- The part of a small robot that must touch an obstacle first when it reverses. One a year.
- Datum: the middle of its pivot axis, 135 mm above the floor; x outward, z up, at rest.
- Hangs on 4 mm pins beside the chassis, whose bush faces are 272.4 mm apart.
- The robot's box overhangs to x 30, above z 58. The bumper swings in 20°, onto buffers at y ±85, z −26, and must still lead.
- Two springs of 7 N push it out at y ±103, z −18, tilted up 7°, each round an M3 stud that the bumper holds.
- At rest it keeps two switch plungers pressed: y ±112, z 17, tips at x 8.5, pointing outward.
- Must yield below 10 N to boxes 100 mm high. The robot can push with 40 N.
- Wheels reach y ±126.

A straight plate 110 mm long, leaning 7° like the springs, reaches only x 25, and the box would hit first. So the plate has a knee 40 mm down and turns out a further 39°. Its lower edge then stands at x 67, and at x 36 after the full swing.

That edge hangs 79 mm below the pivot. The springs' 14 N at 20 mm hold it with 282 / 79 = 3.6 N.

I laser-cut and fold it from 1.5 mm 5052. Returns 40 mm deep stiffen the sides, carry the pivot holes and pass outside the wheels. They are slit at the knee, since a return cannot follow that bend; the slit opens to a wedge. The strip left there, 265 mm wide, sees 40 x 70 / 100 = 28 MPa.

Two 8 mm fingers on the top edge lean in 8° to press the plungers. The studs sit close to the returns, where the plate is stiff.

The part in CadQuery (millimetres):

```python
"""Rear bumper. Origin in the middle of the pivot axis, x outward. Drawn with its upper plate upright: at rest it is turned 7° about the pivot, lower edge outward."""

from math import cos, radians, sin
import cadquery as cq

BUMPER_T = 1.5
PIVOT_D = 4
BUMPER_W, BUMPER_FACE, BUMPER_TOP, BUMPER_H, BUMPER_R = 276, 13, 8, 110, 3
REAR_RETURN = 40
KNEE_DROP = 40
KNEE_ANGLE = 39
KNEE_GAP = 2
FINGER_W, FINGER_L, FINGER_ANGLE, FINGER_ROOT = 8, 10, 8, (BUMPER_FACE, BUMPER_TOP + 1)
STUD_Y = 103
STUD_DROP = 20
SWITCH_Y = 117
SWITCH_T = 10.3
FINGER_Y = SWITCH_Y - SWITCH_T / 2
SIDES = (-1, 1)


def folded(points, t, width):
    """A strip of sheet with one bend, along three points in XZ, centred on y = 0. Its thickness lies to their left, and its inside radius is t."""
    start, bend, end = [cq.Vector(*p) for p in points]
    up = cq.Vector(0, 0, 1)
    before = up.cross(bend - start).normalized()
    after = up.cross(end - bend).normalized()
    other = bend + (before + after) * (t / (1 + before.dot(after)))
    near_r, far_r = (2 * t, t) if before.cross(after).z > 0 else (t, 2 * t)
    section = [start, bend, end, end + after * t, other, start + before * t]
    return (
        cq.Workplane("XZ", origin=(0, width / 2, 0))
        .polyline([(p.x, p.y) for p in section])
        .close()
        .extrude(width)
        .edges("|Y")
        .edges(cq.selectors.NearestToPointSelector((bend.x, 0, bend.y)))
        .fillet(near_r)
        .edges("|Y")
        .edges(cq.selectors.NearestToPointSelector((other.x, 0, other.y)))
        .fillet(far_r)
    )


def along(point, angle, length):
    """The point that lies length further on, at angle from +z toward +x."""
    return point[0] + length * sin(radians(angle)), point[1] + length * cos(radians(angle))


def bumper_channel(depth, height):
    """The plate with its two returns, whose free corners are rounded; origin in the top of its outer face."""
    inside = (
        cq.Workplane("XY")
        .box(depth, BUMPER_W - 2 * BUMPER_T, height)
        .edges("|Z and >X")
        .fillet(BUMPER_T)
        .translate((-depth / 2 - BUMPER_T, 0, -height / 2))
    )
    return (
        cq.Workplane("XY")
        .box(depth, BUMPER_W, height)
        .edges("|Z and >X")
        .fillet(2 * BUMPER_T)
        .translate((-depth / 2, 0, -height / 2))
        .cut(inside)
        .edges("|Y")
        .edges("<X")
        .fillet(BUMPER_R)
    )


def bumper_top(depth, height):
    """The part above the knee: the hanging plate, its two fingers, and the holes for pins and studs. Origin on the pivot."""
    bumper = bumper_channel(depth, height).translate((BUMPER_FACE, 0, BUMPER_TOP))
    finger = folded(
        [(BUMPER_FACE, BUMPER_TOP), FINGER_ROOT, along(FINGER_ROOT, -FINGER_ANGLE, FINGER_L)],
        BUMPER_T,
        FINGER_W,
    )
    for j in SIDES:
        bumper = bumper.union(finger.translate((0, j * FINGER_Y, 0)))
    pivot = cq.Workplane("XZ", origin=(0, BUMPER_W, 0)).circle(PIVOT_D / 2).extrude(2 * BUMPER_W)
    studs = (
        cq.Workplane("YZ")
        .pushPoints([(j * STUD_Y, -STUD_DROP) for j in SIDES])
        .circle(3 / 2)
        .extrude(2 * BUMPER_FACE)
    )
    return bumper.cut(pivot).cut(studs)


knee, down = (BUMPER_FACE, BUMPER_TOP - KNEE_DROP), 180 - KNEE_ANGLE
below = along(knee, down, KNEE_GAP)
bend = folded([below, knee, along(knee, 0, KNEE_GAP)], BUMPER_T, BUMPER_W - 7 * BUMPER_T)
lower = (
    bumper_channel(REAR_RETURN, BUMPER_H - KNEE_DROP - KNEE_GAP)
    .rotate((0, 0, 0), (0, 1, 0), -KNEE_ANGLE)
    .translate((below[0], 0, below[1]))
)

result = bumper_top(REAR_RETURN, KNEE_DROP - KNEE_GAP).union(bend).union(lower)
```
